This upright joins a ball-rail block to the two arms that hold a pipetting head's lift shafts. Datum is the middle of its lower end, on the face against the block. The block covers heights 29 to 89 and has M4 threads, 4.5 mm deep, at x ±17.5, heights 36.5 and 81.5. The arms lie on the two ends, 192 mm apart, each with countersunk M5 screws at x ±30, 5 mm behind the datum face. The overhung head pushes them fore and aft with 100 N in opposite directions, and the top should lean less than 0.05 mm. At each end of the traverse a 10 mm pot magnet must catch and hold a side edge, at x ±44, height 59, centred 4 mm behind the face. An M12 x 1.5 locking plunger screws in at height 15. A cover leaves 12 mm of depth. 300 a year.

Steel answers two demands at once: the magnets need something to hold, and the top must not lean. The free length above the block is about 103 mm. At 88 x 10 mm, 100 N bends it 0.024 mm in steel; aluminium would give 0.07 mm and no magnetic grip.

The width of 88 mm puts the side edges where the magnets meet them. The thickness of 10 mm faces nearly the whole magnet, gives the M5 end threads 2.5 mm of metal on each side, and leaves 2 mm to the cover.

The block's screws enter from behind in counterbores 4 mm deep, so their heads end flush under the cover. The end threads are 11.5 mm deep.

It is milled from flat bar, the ends are tapped in a jig, and it is zinc-plated.

CAD program (build123d, mm):

```python
"""Saddle back. z = 0 is its lower end; y = 0 is the middle of its thickness, so the datum face against the block is at y = -5."""

from build123d import *

CROSS_Z = 218
CROSS_BLOCK_HOLES = [(u, v) for u in (-17.5, 17.5) for v in (-22.5, 22.5)]
LOCK_Z = 174
SADDLE_W, SADDLE_T, SADDLE_Z, SADDLE_H, SADDLE_HOLE = 88, 10, 159, 192, 30
PITCH = {3: 0.5, 4: 0.7, 5: 0.8, 6: 1, 7: 0.5, 8: 1.25, 12: 1.5}
CLEARANCE = {3: 3.4, 4: 4.5, 5: 5.5, 6: 6.6}
CAP_HEAD = {3: 5.5, 4: 7, 5: 8.5, 6: 10}
UP = [0, 0, 1]
DOWN = [0, 0, -1]
REAR = [0, 1, 0]
STANDING, HANGING = (Align.CENTER, Align.CENTER, Align.MIN), (Align.CENTER, Align.CENTER, Align.MAX)
SIDES = (-1, 1)


def on(way, level, points):
    """Places on the face that looks along `way`; the points give the other two coordinates."""
    k = [abs(c) for c in way].index(1)
    return [Plane((*p[:k], level, *p[k:]), z_dir=way).location for p in points]


def drill(places, *steps):
    with Locations(*places):
        for d, depth in steps:
            Cylinder(d / 2, depth, align=HANGING, mode=Mode.SUBTRACT)


def tap(places, d, depth):
    drill(places, (d, depth), (round(d - PITCH[d], 1), depth + 2 * PITCH[d]))


def counterbore(places, d, through, depth):
    drill(places, (CLEARANCE[d], through), (CAP_HEAD[d] + 1, depth))


with BuildPart() as part:
    Box(SADDLE_W, SADDLE_T, SADDLE_H, align=STANDING)
    counterbore(on(REAR, SADDLE_T / 2, [(u, CROSS_Z - SADDLE_Z + v) for u, v in CROSS_BLOCK_HOLES]), 4, SADDLE_T, 4)
    drill(on(REAR, SADDLE_T / 2, [(0, LOCK_Z - SADDLE_Z)]), (12, SADDLE_T))
    for way, z in ((DOWN, 0), (UP, SADDLE_H)):
        tap(on(way, z, [(s * SADDLE_HOLE, 0) for s in SIDES]), 5, 11.5)

result = part.part
```
